- Job: the moving jaw of a bench holder for watch movements. It carries and grips one side of a round main plate.
- Datum: the screw's axis and the jaw's inner face.
- Screw: M4 x 0.7, on the axis. Its full thread starts 2.4 mm from the facing jaw, and the jaws close to a 5 mm gap.
- Guides: two sleeves with 5.02 mm feet, pressed in flush 8 mm either side of the axis.
- Bench: the jaw stands on either long edge, each 7 mm from the axis.
- Plates: 11.3 to 24.8 mm across, rim 1.1 mm thick, with a 1 mm stem at mid-length. From 14.7 mm up they also lie upside down, on 1.1 mm of bridges.
- Loads: 15 N grip, 118 N if forced; 10 N downward.
- Room: 30 mm along the jaw.
- Number: 4,000 a year. The facing jaw, another 4,000, repeats these seats and may start from the same blank.

Two jaws from one blank make 8,000 pieces a year, which should pay for a zinc die and save milling the seats. The casting is 26 x 14 x 3 mm, pulled along its thickness and finished in satin chrome.

One vee cannot take the whole range without thinning the lip or meeting the stem's notch, so each edge has its own. The 120° vee is 1.2 mm deep, for small plates. The 140° vee is 1.9 mm deep, so it still covers over 0.7 mm of a rim that lies on its bridges. The smallest plate on each side touches where the lip is 1.0 to 1.2 mm thick. That suits a light grip, but a forced one needs testing.

A boss 2.5 mm high lengthens the thread to 5.5 mm. At the closed gap it stops 0.1 mm short of the end of the screw's thread. The sleeve seats are reamed to 5.00 mm, for 0.02 mm of press. The sleeves go in wet with retaining compound, which keeps its hold as the zinc creeps. The rim, boss, notches and step floors have 1° of draft.

The model, in FreeCAD:

```python
"""Sliding jaw."""

import FreeCAD as App
import Part
from FreeCAD import Vector
from math import cos, pi, radians, sin, tan

JAW_L, JAW_T, JAW_CHAMFER = 26, 3, 0.6
JAW_H = 14  # height
DRAFT = 1  # on the rim, the boss, the steps' floors and in the notches
STEP_W, TOP_STEP_D, TOP_NOTCH_W = 0.9, 1.2, 6
TOP_VEE = (9.5, 30)  # width and flank angle, for plates of 5 to 8 1/4 lignes
BOTTOM_VEE = (10, 20)  # the holder turned over, for plates of 6 1/2 to 11 lignes
BOTTOM_STEP_D, BOTTOM_NOTCH_W = 1.9, 5  # deep enough to reach the rim of a movement that lies dial up
NOTCH_D, NOTCH_FLARE, NOTCH_R = 2.5, 5, 0.6  # room for the stem
SEATS = [(1, TOP_STEP_D, TOP_VEE, TOP_NOTCH_W), (-1, BOTTOM_STEP_D, BOTTOM_VEE, BOTTOM_NOTCH_W)]
MOUTH = 0.1  # chamfer where each hole enters
BOSS_D, BOSS_H, BOSS_R = 8, 2.5, 0.4  # lengthens the sliding jaw's thread
ROD_SPACING = 16
FOOT_D = 5
GUIDES = [(-ROD_SPACING / 2, 0), (ROD_SPACING / 2, 0)]
THREAD_D = 4


def step_line(vee):
    """The gripping face from end to end, as (along the jaw, in from its inner face)."""
    width, angle = vee
    apex = STEP_W + width / 2 * tan(radians(angle))
    return [(-JAW_L / 2, STEP_W), (-width / 2, STEP_W), (0, apex), (width / 2, STEP_W), (JAW_L / 2, STEP_W)]


def rim_wire(z):
    """The jaw's drafted rectangle at height z."""
    inset = z * tan(radians(DRAFT))
    x, y = JAW_L / 2 - inset, JAW_H / 2 - inset
    return Part.makePolygon(
        [Vector(-x, -y, z), Vector(x, -y, z), Vector(x, y, z), Vector(-x, y, z), Vector(-x, -y, z)]
    )


def notch_wire(side, width, z):
    """The notch's outline at height z, open well past the jaw's edge."""
    flare = radians(NOTCH_FLARE)
    grow = z * tan(radians(DRAFT))
    radius = NOTCH_R + grow
    centre_x = width / 2 - (2 * NOTCH_D - NOTCH_R) * tan(flare) - NOTCH_R / cos(flare)
    centre_d = NOTCH_D - NOTCH_R

    # (half width, depth in from the jaw's edge): outer corner, then the rounded inner corner
    half = [(width / 2 + grow / cos(flare), -NOTCH_D)]
    for a in (flare, (flare + pi / 2) / 2, pi / 2):
        half.append((centre_x + radius * cos(a), centre_d + radius * sin(a)))
    r0, r1, r2, r3 = [Vector(x, side * (JAW_H / 2 - d), z) for x, d in half]
    l0, l1, l2, l3 = [Vector(-x, side * (JAW_H / 2 - d), z) for x, d in half]
    curves = [
        Part.LineSegment(r0, r1),
        Part.Arc(r1, r2, r3),
        Part.LineSegment(r3, l3),
        Part.Arc(l3, l2, l1),
        Part.LineSegment(l1, l0),
        Part.LineSegment(l0, r0),
    ]
    return Part.Wire([c.toShape() for c in curves])


def jaw_blank():
    """Inner face on z = 0, length along x, top edge toward +y."""
    blank = Part.makeLoft([rim_wire(0), rim_wire(JAW_T)], True, True)
    edges = [e for e in blank.Edges if e.BoundBox.ZMax > JAW_T / 2]
    blank = blank.makeChamfer(JAW_CHAMFER, edges)
    for side, _, _, width in SEATS:
        notch = Part.makeLoft([notch_wire(side, width, 0), notch_wire(side, width, JAW_T)], True, True)
        blank = blank.cut(notch)
    return blank


def jaw_casting():
    """A step with a vee seat along each long edge, and the boss on the inner face."""
    jaw = jaw_blank()
    draft = radians(DRAFT)
    for side, depth, vee, _ in SEATS:
        profile = [(JAW_L / 2, 0), *step_line(vee)[::-1], (-JAW_L / 2, 0), (JAW_L / 2, 0)]
        outline = Part.makePolygon(
            [Vector(x, side * (JAW_H / 2 - depth + d * sin(draft)), d * cos(draft)) for x, d in profile]
        )
        jaw = jaw.cut(Part.Face(outline).extrude(Vector(0, side * depth, 0)))
    boss = Part.makeCone(
        BOSS_D / 2,
        BOSS_D / 2 - BOSS_H * tan(draft),
        BOSS_H,
        Vector(0, 0, 0),
        Vector(0, 0, -1),
    )
    jaw = jaw.fuse(boss).removeSplitter()
    root = [
        e for e in jaw.Edges
        if isinstance(e.Curve, Part.Circle) and abs(e.Curve.Radius - BOSS_D / 2) < 1e-4
    ]
    return jaw.makeFillet(BOSS_R, root)


guide_d = FOOT_D
centre_d = THREAD_D
boss_h = BOSS_H

jaw = jaw_casting()
for places, d, z in ((GUIDES, guide_d, 0), ([(0, 0)], centre_d, -boss_h)):
    for x, y in places:
        mouth_r = d / 2 + MOUTH
        jaw = jaw.cut(Part.makeCylinder(d / 2, JAW_T - z + 1, Vector(x, y, z)))
        jaw = jaw.cut(Part.makeCone(mouth_r, 0, mouth_r, Vector(x, y, z)))

result = jaw.removeSplitter()
Part.show(result)
```
